Boxes of up to 20 kg cross a robot's conveyor shelf and must be led in, and held when the robot brakes, by a fence along one side, 300 a year. From the shelf's middle and its rail's outer face, the rail is 12 mm wide with M3 threads 8 mm inward at ±60 and ±180 mm, its top 4 mm below the belt and the belt's edge 17 mm inward; boxes at each end, topped 1 mm below the belt, have an M3 thread 17 mm outward at ±287 mm. Sensors behind look across at ±124 and ±251 mm, 12 mm above the belt. Braking presses a box on with 60 N, and the shelf ends at ±295 mm.

Boxes rub along the fence all day, so it is 2 mm stainless 304, with no coating to wear off. It stands up to 45 mm above the belt.

The middle 480 mm is straight. Both ends flare outward by 10 mm over the last 55 mm, so a box that arrives askew is led in. A foot on the rail takes four M3 screws; its top is 2 mm below the belt, and its edge 3 mm from it. Each flare has a foot of its own on the end box, so a box can't bend it back.

Slots of 132 x 10 mm let the inner sensors see through, and 9 mm holes in the flares serve the outer ones. The slots leave about 200 mm of metal above the foot: 60 N at the top edge gives 2,280 / (200 x 2² / 6) = 17 MPa. The upper end corners are rounded to R4.

The model, in FreeCAD:

```python
"""Rear guide."""

import math

import FreeCAD as App
import Part
from FreeCAD import Vector

Z = Vector(0, 0, 1)
BOTH = (-1, 1)
CLEAR = {3: 3.4, 4: 4.5, 5: 5.5, 6: 6.6, 8: 9}
LENGTH = 574
END = LENGTH / 2
UPRIGHT_D = 40
UPRIGHT_X = END - UPRIGHT_D
SHELF_HALF = 295
BOX_TOP = 49
HANGER_T, SHIM_T, RAIL_T, RAIL_H, TRAY_T = 4, 1, 12, 45, 1
RAIL_OUT = UPRIGHT_X - SHIM_T - HANGER_T
RAIL_IN = RAIL_OUT - RAIL_T
RAIL_TOP = TRAY_T + RAIL_H
RAIL_SCREW_X = RAIL_IN + 4
RAIL_SCREW_Y = (-180, -60, 60, 180)
BOX_SCREW_Y = (95, 281)
BLOCK_TOP_X = (17, 35)
BLOCK_STEP = 6
BOX_TOP_Y = (BOX_SCREW_Y[0] - BLOCK_STEP, BOX_SCREW_Y[1] + BLOCK_STEP)
GUIDE_T, GUIDE_Z, GUIDE_KINK, GUIDE_FLARE, GUIDE_SLOT = 2, (53, 95), 240, 10, (100, 232)
FOOT_ALONG, FOOT_REACH = (18, 55), 14  # a flare's foot on its side box
EYE_Z = 62
EYE_Y = (124, 251)


def holes(points, way, d, depth):
    """Cylinders to cut, from these points along way."""
    return [Part.makeCylinder(d / 2, depth, Vector(*p), way) for p in points]


def filleted(points, radii):
    """Edges of an open polyline with rounded corners."""
    edges, start = [], points[0]
    for before, p, after, r in zip(points, points[1:], points[2:], radii):
        a, b = (p - before).normalize(), (after - p).normalize()
        half = a.getAngle(b) / 2
        first = p - a * (r * math.tan(half))
        last = p + b * (r * math.tan(half))
        middle = p + (b - a).normalize() * (r / math.cos(half) - r)
        edges += [Part.makeLine(start, first), Part.Arc(first, middle, last).toShape()]
        start = last
    return edges + [Part.makeLine(start, points[-1])]


def bent(placement, line, t, r):
    """Section of a bent strip: one face follows line, the metal lies to its left, the bends have the inner radius r."""
    face = [Vector(*p) for p in line]
    ways = [(b - a).normalize() for a, b in zip(face, face[1:])]
    back = [p + Z.cross(a + b) * (t / (1 + a.dot(b))) for p, a, b in zip(face, [ways[0], *ways], [*ways, ways[-1]])]
    lefts = [a.cross(b).z > 0 for a, b in zip(ways, ways[1:])]
    edges = filleted(face, [r + t * left for left in lefts])
    edges.append(Part.makeLine(face[-1], back[-1]))
    edges += filleted(back[::-1], [r + t * (not left) for left in lefts[::-1]])
    edges.append(Part.makeLine(back[0], face[0]))
    section = Part.Face(Part.Wire(edges))
    section.Placement = placement
    return section


def slot(y_in, y_out, z, d, s):
    """Face of a level slot in the plane x = 0, on side s."""
    r = d / 2
    a, b = s * (y_in + r), s * (y_out - r)
    return Part.Face(Part.Wire([
        Part.makeLine(Vector(0, a, z - r), Vector(0, b, z - r)),
        Part.Arc(Vector(0, b, z - r), Vector(0, s * y_out, z), Vector(0, b, z + r)).toShape(),
        Part.makeLine(Vector(0, b, z + r), Vector(0, a, z + r)),
        Part.Arc(Vector(0, a, z + r), Vector(0, s * y_in, z), Vector(0, a, z - r)).toShape(),
    ]))


def guide():
    """A load guide: x runs outward from the rail's outer face, z from the shelf's underside."""
    low, top = GUIDE_Z
    plan = [(GUIDE_FLARE, -SHELF_HALF), (0, -GUIDE_KINK), (0, GUIDE_KINK), (GUIDE_FLARE, SHELF_HALF)]
    strip = bent(App.Placement(Z * low, App.Rotation()), plan, GUIDE_T, 2 * GUIDE_T).extrude(Z * (top - low))
    corners = [e for e in strip.Edges
               if abs(e.CenterOfMass.z - top) < 0.01 and abs(e.CenterOfMass.y) > SHELF_HALF - 1]
    strip = strip.makeFillet(4, corners)

    half = GUIDE_KINK - 8
    upright = App.Placement(Vector(0, half, 0), App.Rotation(Vector(1, 0, 0), 90))
    ledge = bent(upright, [(-RAIL_T - 2, RAIL_TOP), (0, RAIL_TOP), (0, low)], GUIDE_T, GUIDE_T)
    added = [ledge.extrude(Vector(0, -2 * half, 0))]
    removed = holes([(RAIL_SCREW_X - RAIL_OUT, y, RAIL_TOP) for y in RAIL_SCREW_Y], Z, CLEAR[3], GUIDE_T)
    for s in BOTH:
        removed.append(slot(*GUIDE_SLOT, EYE_Z, 10, s).extrude(Vector(-GUIDE_T, 0, 0)))
        flare = Vector(GUIDE_FLARE, s * (SHELF_HALF - GUIDE_KINK), 0).normalize()
        out = flare.cross(Z) * s
        kink = Vector(0, s * GUIDE_KINK, 0)
        across = App.Placement(kink + flare * FOOT_ALONG[0], App.Rotation(out, Z, out.cross(Z), "XYZ"))
        foot = bent(across, [(-GUIDE_T, low + 1), (-GUIDE_T, BOX_TOP), (FOOT_REACH, BOX_TOP)], GUIDE_T, GUIDE_T)
        added.append(foot.extrude(flare * (FOOT_ALONG[1] - FOOT_ALONG[0])))
        removed += holes([(BLOCK_TOP_X[0], s * BOX_TOP_Y[1], BOX_TOP)], Z, CLEAR[3], GUIDE_T)
    return strip.multiFuse(added).removeSplitter().cut(removed)


flare = Vector(SHELF_HALF - GUIDE_KINK, -GUIDE_FLARE, 0).normalize()
rear = guide()
for s in BOTH:  # the end beams pass here
    rear = rear.cut(holes([(GUIDE_FLARE, s * (EYE_Y[1] - 1), EYE_Z)], Vector(-flare.x, -s * flare.y, 0), 9, 2 * GUIDE_FLARE))

result = rear.removeSplitter()
Part.show(result)
```
